Each end of a pool cleaner's handle pivots on a slider that the owner pushes along a slot by hand. Heights are from the pivot axis, depths from the outer face of the slotted wall, outward positive.

- Slot: 80 × 20 mm with round ends, in a wall 2.8 mm thick.
- Behind it lies a guide tray, its back at −7.3 mm and its ledge 21.5 mm below the pivot. The ledge has three V notches 28 mm apart and 1.8 mm deep, each 10 mm to +x of a pivot position.
- About 10 N of push should move it from notch to notch.
- The handle's hub has a 10.3 mm bore, from 0.8 to 10 mm out, with a 10 × 2 O-ring beyond it.
- A detent with a 7 mm hexagon socket sits at 11.6 to 15.6 mm, one corner 28° below +x. It must not turn.
- A 3.9 × 13 mm thread-forming screw with a 15 × 1 mm washer holds the detent on.
- Lift: 100 N upward at the hub.
- Sandy pool water; 40,000 a year.

Sliding, pivoting and springing all point to acetal, and one moulding does all three jobs.

The detent is a finger cut free along the flange's lower edge, 2.7 mm high and 3.8 mm thick. Its nub stands 23 mm from the root and lifts by 1.7 mm to leave a notch. That strains the finger by 1.5 × 2.7 × 1.7 / 23² = 1.3 % and takes about 7 N. On 50° flanks this is roughly the 10 N push asked for.

A shoe of 24 × 19.7 mm fills the slot's height with 0.3 mm of play and allows the full 56 mm of travel. It is hollowed from behind to walls of about 2.6 mm.

The journal is 10 mm across. With 100 N acting about 4.6 mm from its root, the stress is under 5 MPa. A hexagon at its end keys the detent, and a pilot hole takes a thread-forming screw that holds the stack together.

The part in build123d (millimetres):

```python
"""Handle slider. x and y are about its pivot; z is the distance out from the cleaner's middle, and the slotted wall's outer face is at z = 155.
PIVOT_H and LEDGE_H are heights above the pool's floor. The finger along its lower edge is the detent: about 10 N moves it out of a notch."""

import math
from build123d import *

WALL = 2.5
DRAFT = 1.0
CORE_DRAFT = 0.6  # bores, stubs and ribs
PLAY = 0.3  # running clearance between mouldings
PILOT = 3.1
PIVOT_H = 221.5
SLOT_H = 20
SHOE_L = 24
ARM_IN = 155.8
JOURNAL, JOURNAL_OUT, JOURNAL_HEX = 10, 166.6, 7
CLICK_T = 4
CLICK_NUB = -62
SLIDER_IN, SLIDER_OUT, LEDGE_H, DETENT_X, DETENT, FINGER = 148, 151.8, 200, 10, 1.8, 2.7
NEAR = Location(Plane.XZ)
CUT = Mode.SUBTRACT


def tan(degrees):
    return math.tan(math.radians(degrees))


def polar(r, degrees, about=(0, 0)):
    return (about[0] + r * math.cos(math.radians(degrees)), about[1] + r * math.sin(math.radians(degrees)))


def flip(point):
    return (-point[0], *point[1:])


def outline(corners, inset=0.0, z=0.0):
    """A closed line through corners (x, y, radius), moved inward by inset."""
    points = [Vector(c[0], c[1], z) for c in corners]
    way = math.copysign(1, sum(a.cross(b).Z for a, b in zip(points, points[1:] + points[:1])))
    bends = []
    for k, p in enumerate(points):
        a, b = (p - points[k - 1]).normalized(), (points[(k + 1) % len(points)] - p).normalized()
        turn = math.atan2(a.cross(b).Z, a.dot(b))
        p += Vector(0, 0, way).cross(a + b) * (inset / (1 + a.dot(b)))
        r = max(corners[k][2] - inset * math.copysign(1, turn * way), 0.3) if len(corners[k]) > 2 and corners[k][2] else 0
        leg = r * math.tan(abs(turn) / 2)
        bends.append((p - a * leg, p + (b - a).normalized() * (r / math.cos(turn / 2) - r), p + b * leg) if r else (p,))
    edges = []
    for bend, following in zip(bends, bends[1:] + bends[:1]):
        edges += [Edge.make_three_point_arc(*bend)] if len(bend) > 1 else []
        edges.append(Edge.make_line(bend[-1], following[0]))
    return Wire(edges)


def symmetric(half):
    return [*half, *(flip(c) for c in half[::-1] if c[0])]


def oblong(w, h, r=0, x=0, y=0):
    return [(x + sx * w / 2, y + sy * h / 2, r) for sx, sy in ((1, -1), (1, 1), (-1, 1), (-1, -1))]


def hexagon(flats):
    return [polar(flats / math.sqrt(3), 60 * k) for k in range(6)]


def blend(*wires):
    return Solid.make_loft(list(wires), ruled=True)


def prism(corners, z0, z1, draft=0.0, inset=0.0):
    """The outline at z0, drawn to z1 and narrowing by the draft."""
    if not draft:
        return Solid.extrude(Face(outline(corners, inset, z0)), (0, 0, z1 - z0))
    return blend(outline(corners, inset, z0), outline(corners, inset + abs(z1 - z0) * tan(draft), z1))


def turned(*profile):
    """A profile (radius, z, corner radius) turned about z."""
    return Solid.revolve(NEAR * Face(outline(profile)), 360, Axis.Z)


def peg(d, z0, z1, draft=CORE_DRAFT):
    """A round boss or bore, d across at z0 and narrowing toward z1."""
    return turned((0, z0), (d / 2, z0), (d / 2 - abs(z1 - z0) * tan(draft), z1), (0, z1))


def detent_vee(play=0.0):
    """The slider's nub, or with play its notch: the flanks rise at 50 degrees."""
    tip = DETENT + 0.7
    return [(-(tip + 1) / tan(50) - play, 1), (0, -tip, 1.2), ((tip + 1) / tan(50) + play, 1)]


CLICK_TURN = Rot(0, 0, -90 - CLICK_NUB)

low = LEDGE_H + 0.15 - PIVOT_H
slit = low + 0.5 + FINGER
with BuildPart() as slider:
    add(prism(symmetric([(18, low, 1), (18, 5, 5), (8, 13, 6)]), SLIDER_IN, SLIDER_OUT))
    add(prism([(-13, low - 1), (14.4, low - 1), (14.4, slit + 2.8), (-13, slit + 2.8, 1.2), (-13, slit, 1.2), (13, slit), (13, low + 0.5), (-13, low + 0.5)], 145, 155), mode=CUT)
    with Locations((DETENT_X, low)):
        add(prism(detent_vee(), SLIDER_IN, SLIDER_OUT))
    add(prism(oblong(SHOE_L, SLOT_H - PLAY, 9.8), SLIDER_OUT, ARM_IN, CORE_DRAFT))
    add(prism(oblong(18.6, 14.6, 7.2), SLIDER_IN - 1, ARM_IN - WALL, DRAFT), mode=CUT)
    add(peg(JOURNAL + 0.1, ARM_IN - 1, JOURNAL_OUT))
    add(CLICK_TURN * prism(hexagon(JOURNAL_HEX), JOURNAL_OUT, JOURNAL_OUT + CLICK_T - PLAY, CORE_DRAFT))
    add(peg(PILOT + 0.1, JOURNAL_OUT + CLICK_T, ARM_IN), mode=CUT)

result = slider.part
```
